A 750 W servo motor on a picking robot sits in a two-part cover, and this is the lower part, which fitters take off from below.

Datum: the upright mounting face, its middle, and the level seam.
- The face is 226 mm wide at the seam and ends 52 mm below it. M4 threads at ±108 mm across, 12 mm down.
- The upper part is 458 mm long and 206 mm wide at the seam: straight sides, then a round nose over the last 215 mm. It holds metal threads, M4 and 10 mm deep from the seam up, at (68, ±95), (272, ±94.5) and (449, 0).
- Screws are M4 × 12, driven from below.
- The motor is 104 mm across and hangs 32 mm below the seam. Its heat must get out, and the upper part has no vents.
- IP20: no opening may admit a 12.5 mm probe.
- Wanted: 1,200 a year.

Five deep screw wells, ears and vents in one curved shell call for a moulding, and 1,200 a year can carry the tool. It is ABS with 3 mm walls.

Each screw sits at the top of a well about 16 mm wide, open from below, so a long key reaches it. The well tapers by 1° to leave the mould. Its roof is 4.5 mm thick, which leaves 7.5 mm of an M4 × 12 in the metal thread.

Two ears, 3.5 mm thick and 227 mm apart over their ends, take the screws into the mounting face. That face ends 52 mm down, so below it the shell has a back wall of its own, which slopes outward to the bottom, 168 mm under the seam.

Three chevron slots in each flank open the cover low down. They are about 6 mm wide, half of what IP20 allows, and need slides in the mould.

They let cool air in. Alone they don't get the heat out: they start 27 mm below the seam, and warm air rises, so it stays round 99 of the motor's 104 mm. The upper part's designer is therefore asked for outlets over the motor, whose top is 72 mm above the seam: six slots of 6 × 100 mm, three along each shoulder, 85 to 104 mm up. They come to about 35 cm² in all, as much as these six have, and let air rise past the whole motor. Until the upper part has them, the heat stays in, so the mould is not ordered before then.

The model, in CadQuery:

```python
"""Pod bottom."""

import math
import cadquery as cq

CLEAR = {3: 3.4, 4: 4.5, 5: 5.5, 6: 6.6, 8: 9}
POD_WALL = 3
POD_BLEND = POD_WALL / 2  # in the corners between walls
POD_BOTTOM = [(0, 457, 102.5, 215, 2.2, -60), (-28, 446, 100.5, 208, 2.2, -45), (-50, 423, 97.5, 196, 2.2, -4), (-62, 408, 95, 188, 2.2, 18), (-80, 384, 90, 175, 2.2, 40),
              (-110, 339, 79, 150, 2.25, 62), (-140, 278, 66, 115, 2.3, 73), (-158, 231, 56, 85, 2.4, 77), (-168, 196, 42, 58, 2.5, 81)]
POD_BEVEL = 11  # band round the scoop
POD_EAR_SCREW = (108, -12)
POD_EAR = (113.5, 24, 3.5)
POD_SCREWS = [(68, 95), (68, -95), (272, 94.5), (272, -94.5), (449, 0)]
POCKET_R, POCKET_SEAT = 8.5, 4.5
VENTS, VENT_W, VENT_REACH = (112, 160, 208), 6, (60, 112)
VENT = [(11, -27), (0, -38), (36, -108)]


def outline(corners, inset=0):
    """A wire from corners (x, y, radius) that run anticlockwise, with its sides moved in by inset."""
    points, moved = [cq.Vector(x, y) for x, y, _ in corners], []
    for k, (_, _, radius) in enumerate(corners):
        before, after = (points[k] - points[k - 1]).normalized(), (points[(k + 1) % len(points)] - points[k]).normalized()
        inward = cq.Vector(-before.y - after.y, before.x + after.x) * (1 / (1 + before.dot(after)))
        moved.append((points[k] + inward * inset, max(radius - math.copysign(1, before.cross(after).z) * inset, min(radius, 3))))
    face = cq.Face.makeFromWires(cq.Wire.makePolygon([point for point, _ in moved], close=True))
    for point, radius in moved:
        corner = min(face.Vertices(), key=lambda v: (v.Center() - point).Length)
        face = face.fillet2D(radius, [corner])
    return face.outerWire()


def smooth(rows, count):
    """Rows at even steps, on curves that pass through the given ones and never overshoot them."""
    steps = [math.hypot(b[0] - a[0], 0.35 * (b[1] - a[1]), b[2] - a[2]) for a, b in zip(rows, rows[1:])]
    rates = [[(v - u) / h for u, v in zip(a, b)] for a, b, h in zip(rows, rows[1:], steps)]
    slopes = [rates[0], *([2 * p * q / (p + q) if p * q > 0 else 0 for p, q in zip(a, b)] for a, b in zip(rates, rates[1:])), rates[-1]]
    out = []
    for i in range(count):
        s, k = i * sum(steps) / (count - 1), 0
        while k < len(steps) - 1 and s > steps[k]:
            s, k = s - steps[k], k + 1
        t, h = s / steps[k], steps[k]
        out.append([(1 + 2 * t) * (1 - t) ** 2 * a + t * (1 - t) ** 2 * h * p + t * t * (3 - 2 * t) * b + t * t * (t - 1) * h * q for a, b, p, q in zip(rows[k], rows[k + 1], slopes[k], slopes[k + 1])])
    return out


def inside(rows, wall):
    """The rows of the room behind a wall; it runs 2 past the seam."""
    fine, way = smooth(rows, 1500), math.copysign(1, rows[-1][0])
    out = []
    for z in [-2 * way, *(row[0] for row in rows[1:-1]), rows[-1][0] - way * wall]:
        near = [(row, math.sqrt(wall**2 - (row[0] - z) ** 2)) for row in fine if abs(row[0] - z) < wall]
        level = min(fine, key=lambda row: abs(row[0] - z))
        out.append((z, min(row[1] - d for row, d in near) if z * way > 0 else level[1] - wall, min(row[2] - d for row, d in near) if z * way > 0 else level[2] - wall + 0.1, level[3] - wall, level[4], max(row[5] + d for row, d in near)))
    return out


def waterline(z, nose, half, curve, full, tail, bevel):
    """A pod's level section: straight flanks, a full elliptical nose, and a bevelled tail."""
    start, bow = tail + bevel, nose - curve
    flank = [(start + (bow - start) * k / 6, half) for k in range(6)]
    turns = [math.radians(90 * k / 10) for k in range(11)]
    reach = [(math.sin(t) ** full + abs(math.cos(t)) ** full) ** (-1 / full) for t in turns]
    side = flank + [(bow + curve * f * math.sin(t), half * f * math.cos(t)) for t, f in zip(turns, reach)]
    points = [cq.Vector(x, -y, z) for x, y in side[:-1]] + [cq.Vector(x, y, z) for x, y in side[::-1]]
    back = [points[-1], cq.Vector(tail, half - 1.6 * bevel, z), cq.Vector(tail, 1.6 * bevel - half, z), points[0]]
    places = [0, 1.2, 2.4, 3.6, 4.8, 6] + [7.2 + k for k in range(11)]
    places += [2 * places[-1] - p for p in places[-2::-1]]
    return cq.Wire.assembleEdges([cq.Edge.makeSpline(points, parameters=places), *(cq.Edge.makeLine(a, b) for a, b in zip(back, back[1:]))])


def pod_body(wall=0):
    """The outside of the pod's lower half, running on past its root; with wall, the room in it."""
    rows = inside(POD_BOTTOM, wall) if wall else POD_BOTTOM
    return cq.Workplane(obj=cq.Solid.makeLoft([waterline(*row, POD_BEVEL) for row in smooth(rows, 22)]))


def pod_pockets():
    """One for the head of each screw."""
    cone = cq.Solid.makeCone(POCKET_R + 1.8, POCKET_R - 0.4, 125, cq.Vector(0, 0, -POCKET_SEAT - 125))
    pocket = cq.Workplane(obj=cone).faces(">Z").edges().fillet(POD_BLEND).val()
    return cq.Workplane("XY").pushPoints(POD_SCREWS).eachpoint(lambda loc: pocket.moved(loc))


def pod_bottom_skin():
    half, high, thick = POD_EAR
    ears = (
        cq.Workplane("XY", origin=(0, 0, -high))
        .rect(thick - 0.4, 2 * half - 1, centered=(False, True))
        .workplane(offset=high)
        .rect(thick, 2 * half, centered=(False, True))
        .loft(ruled=True)
    )
    return (
        pod_body()
        .cut(cq.Workplane("XY").box(100, 300, 400).translate((-50, 0, 0)))
        .union(ears)
        .edges()
        .filter(lambda e: e.Center().x > thick / 2 and 1 - high < e.Center().z < -1 and half - 15 < abs(e.Center().y) < half - 3)
        .fillet(POD_BLEND)
        .edges()
        .filter(lambda e: abs(e.Center().z + high) < 0.01 and abs(e.Center().y) > half - 1)
        .fillet(6)
        .cut(pod_pockets())
    )


def pod_bottom_room():
    cone = cq.Solid.makeCone(POCKET_R + POD_WALL + 1.8, POCKET_R + POD_WALL - 0.55, 130 + POD_WALL, cq.Vector(0, 0, -130))
    return (
        pod_body(POD_WALL)
        .edges()
        .filter(lambda e: e.Center().z < 0)
        .fillet(POD_BLEND)
        .cut(cq.Workplane("XY").pushPoints(POD_SCREWS).eachpoint(lambda loc: cone.moved(loc)))
        .faces("%CONE")
        .edges("not %LINE")
        .filter(lambda e: e.Center().z < 0)
        .fillet(POD_BLEND)
        .union(cq.Workplane("XY").pushPoints(POD_SCREWS).circle(CLEAR[4] / 2).extrude(POCKET_SEAT + 0.5, both=True))
    )


def pod_vents(side):
    """Three chevrons through one flank."""
    near, far = [cq.Location(cq.Plane.named("XZ", (0, side * reach, 0))) for reach in VENT_REACH]
    vents = []
    for x in VENTS:
        (x0, z0), (x1, z1), (x2, z2) = [(x + u, z) for u, z in VENT]
        w = VENT_W / 2 - 0.4
        chevron = [(x0 + 1.4 * w, z0, 1.2), (x0 - 1.4 * w, z0, 1.2), (x1 - 1.25 * w, z1, 3), (x2 - w, z2, 1.5), (x2 + w, z2, 1.5), (x1 + 1.25 * w, z1, 2.5)]
        vents.append(cq.Solid.makeLoft([outline(chevron).moved(near), outline(chevron, -0.8).moved(far)], True))
    return cq.Workplane("XY").newObject(vents)


ear_holes = (
    cq.Workplane("YZ")
    .pushPoints([(side * POD_EAR_SCREW[0], POD_EAR_SCREW[1]) for side in (1, -1)])
    .circle(CLEAR[4] / 2)
    .extrude(6, both=True)
)

result = (
    pod_bottom_skin()
    .cut(pod_bottom_room())
    .cut(pod_vents(1))
    .cut(pod_vents(-1))
    .cut(ear_holes)
)
```
